The floor of an air gripper for hot 5 kg blanks holds its works together; positions run forward from the face of its mounting plate, and sideways from the centre line. The mounting plate brings two M6 screws at ±24, side cheeks at ±38 bring M6 screws at 33 and 156, and a bulkhead from 70 to 85 forward has M6 threads at ±10 on its middle. A 65 mm square cylinder fills the space behind the bulkhead and reaches 2.5 mm lower than the bulkhead's underside. Two upright 16 mm pins at ±25, 193 forward, carry the jaws; each pushes outward on the floor with 1.3 kN. The yearly number is 120.

The pins need a stiff seat, and three neighbours screw into the edges, so I mill a solid bar of 6061, 76 wide, 223 long and 20 mm thick. M6 threads in its edges keep 7 mm of metal below and at least 4 mm above.

Each pin stands in a reamed blind seat 14 mm deep, with 6 mm left underneath, so it can't drop through. The thinnest place around the pins is the 5 mm wall outside each seat. Taken as a short beam over the pin's width it sees 1300 × 16 / 8 / (14 × 5² / 6) = 45 MPa, which 6061-T6 carries easily. The bar runs 30 mm past the pins' centres.

Over the first 71 mm the top is stepped down by 3 mm, which clears the cylinder by 0.5. The bulkhead's screws come from below with sunk heads, so none of them stands out under the floor.

CAD program (FreeCAD, mm):

```python
"""Gripper sole. y runs forward from the mounting plate's rear face, 12 mm behind the front face that the brief's positions start from."""

import math

import FreeCAD as App
import Part
from FreeCAD import Vector

RIGHT = Vector(1, 0, 0)
LEFT = Vector(-1, 0, 0)
FRONT = Vector(0, -1, 0)
DOWN = Vector(0, 0, -1)


def both(size):
    return -size, size


def grid(*axes):
    xs, ys, zs = (a if isinstance(a, (list, tuple)) else [a] for a in axes)
    return [Vector(x, y, z) for x in xs for y in ys for z in zs]


PITCH = {3: 0.5, 4: 0.7, 5: 0.8, 6: 1, 8: 1.25, 10: 1.5, 20: 2.5}
CLEAR = {3: 3.4, 4: 4.5, 5: 5.5, 6: 6.6, 8: 9, 10: 11}
COUNTERBORE = {4: 8, 5: 9.5, 6: 11, 8: 14.5, 10: 17.5}
LEAD_IN = 0.5


class Screws:
    """A set of like screws. at: points on the tapped face; way: toward the heads; grip: what they clamp; sunk: counterbore."""

    def __init__(self, d, length, at, way, grip, sunk=0):
        self.d = d
        self.length = length
        self.at = at
        self.way = way
        self.grip = grip
        self.sunk = sunk

    def lifted(self, height):
        return [p + self.way * height for p in self.at]


GRIP_Z = (-12, 88)
GRIP_PLATE_T = 20
GRIP_IN = 38
CHEEK_T = 10
MOUNT_T = 12
GRIP_ROOM = (GRIP_Z[0] + GRIP_PLATE_T, GRIP_Z[1] - GRIP_PLATE_T)
GRIP_PLATE_MID = GRIP_Z[0] + GRIP_PLATE_T / 2
SOLE_L = 235
GRIP_BACK_SCREWS = Screws(6, 20, grid(both(24), MOUNT_T, GRIP_PLATE_MID), FRONT, MOUNT_T, 6.5)
CHEEK_SCREWS = [Screws(6, 16, grid(x, [45, 168], GRIP_PLATE_MID), way, CHEEK_T, 6.5)
                for x, way in ((GRIP_IN, RIGHT), (-GRIP_IN, LEFT))]
BULKHEAD_Y = (82, 97)
CYLINDER_STEP = 3
BULKHEAD_SCREWS = Screws(6, 25, grid(both(10), sum(BULKHEAD_Y) / 2, GRIP_ROOM[0]), DOWN, GRIP_PLATE_T, 6.5)
PIVOT_X = 25
PIVOT_Y = 205
PIVOT_D = 16
PIVOT_SEAT = 14


def slab(xs, ys, zs):
    size = [max(a) - min(a) for a in (xs, ys, zs)]
    return Part.makeBox(*size, Vector(min(xs), min(ys), min(zs)))


def holes(body, points, way, d, depth):
    for p in points:
        body = body.cut(Part.makeCylinder(d / 2, depth, p, way))
    return body


def seats(body, points, way, d, depth):
    """Reamed or bored holes with a lead-in."""
    body = holes(body, points, way, d, depth)
    for p in points:
        body = body.cut(Part.makeCone(d / 2 + LEAD_IN, d / 2, LEAD_IN, p, way))
    return body


def clearance(body, s):
    body = holes(body, s.at, s.way, CLEAR[s.d], s.grip)
    if s.sunk:
        body = holes(body, s.lifted(s.grip - s.sunk), s.way, COUNTERBORE[s.d], s.sunk)
    return body


def tapped(body, *sets):
    """Threads at their major diameter; blind ones run four pitches past the screw's tip."""
    for s in sets:
        depth = math.ceil(s.length - s.grip + s.sunk + 4 * PITCH[s.d])
        body = holes(body, s.at, s.way * -1, s.d, depth)
    return body


PIVOTS = grid(both(PIVOT_X), PIVOT_Y, GRIP_ROOM[0])

cylinder_room = slab(both(GRIP_IN), (MOUNT_T, BULKHEAD_Y[0] + 1), (GRIP_ROOM[0] - CYLINDER_STEP, GRIP_ROOM[1] + CYLINDER_STEP))

p = slab(both(GRIP_IN), (MOUNT_T, SOLE_L), (GRIP_Z[0], GRIP_ROOM[0]))
p = p.cut(cylinder_room)
p = seats(p, PIVOTS, DOWN, PIVOT_D, PIVOT_SEAT)
p = clearance(p, BULKHEAD_SCREWS)
p = tapped(p, GRIP_BACK_SCREWS, *CHEEK_SCREWS)

result = p.removeSplitter()
Part.show(result)
```
